In this actuator the load works its own brake. Your cup carries the spindle's rear bearing and passes its thrust, up to 2,500 N, to a fixed bronze washer. It stands still while the bed rises and slides on the washer at 111 rpm while it sinks.

Distances run forward from the washer's face:
- Washer: 35.2 mm across; its bore and notches reach out to a radius of 13.6 mm.
- Ball bearing 6201: 32 mm outside, 10 mm wide, rear face at 3.5.
- Spindle nut: 18.5 mm across, turning, up to 3.5.
- Fork: a 36.1 mm bore round the cup from 0 to about 4.
- Wrap spring: it grips a 36 mm drum from 5 forward and goes on over the next drum, which starts at 14.0 and turns separately. Torque is 3.9 N m at most.

Everything is greased. Make 20,000 a year.

The cup is a plain ring with a step, which can be pressed mouth down and sintered from steel powder. Only the drum and the bearing's seat are ground.

The outside is 36 mm throughout: its rear end runs in the fork's bore with 0.05 mm of play all round, and the rest is the spring's drum. The seat is 32.01 mm, which leaves a 2 mm wall. Behind the bearing a 3.5 mm floor carries the thrust straight from the outer ring to the washer.

The floor's bore is 27.4 mm. It clears the nut, keeps the friction face outside the washer's notches, and leaves a 2.3 mm shoulder for the bearing. The face then runs from 27.4 to 35.0 mm, a mean friction radius of 15.7 mm. At a friction of 0.1 that gives 0.1 x 2,500 x 15.7 = 3.9 N m.

The mouth ends at 13.7 mm, 0.3 mm short of the next drum. Its edges are broken so that the spring's coils do not catch.

CAD program (FreeCAD, mm):

```python
"""Brake cup."""

import FreeCAD as App
import Part
from FreeCAD import Vector

SPINDLE_BEARING = (12, 32, 10)
SEAT_FIT = 0.01
REAR_BEARING_X = 39
HUB_NOSE = 0.5
HUB_X = REAR_BEARING_X + SPINDLE_BEARING[2]
BRAKE_D = 36
BRAKE_GAP = 0.3
CUP_X = 35.5
CUP_BORE = 27.4


def half_section(*points):
    """A face to revolve, from corners (r, z)."""
    corners = [Vector(r, 0, z) for r, z in points]
    return Part.Face(Part.makePolygon(corners + corners[:1]))


def brake_cup_profile(stock=0.0):
    """From the face that brakes, round the outside and back through the bearing's seat."""
    rim, seat = BRAKE_D / 2 + stock, (SPINDLE_BEARING[1] + SEAT_FIT) / 2 - stock
    shoulder, mouth = REAR_BEARING_X - CUP_X, HUB_X + HUB_NOSE - BRAKE_GAP - CUP_X
    edge, lip = BRAKE_D / 2 - 0.15, SPINDLE_BEARING[1] / 2 + 0.15
    return [(CUP_BORE / 2, 0), (edge - 0.35, 0), (edge, 0.3), (rim, 0.3), (rim, mouth - 0.3), (edge, mouth - 0.3), (edge - 0.35, mouth),
            (lip + 0.35, mouth), (lip, mouth - 0.3), (seat, mouth - 0.3), (seat, shoulder), (CUP_BORE / 2, shoulder)]


cup = half_section(*brake_cup_profile()).revolve(Vector(0, 0, 0), Vector(0, 0, 1), 360)

result = cup
Part.show(result)
```
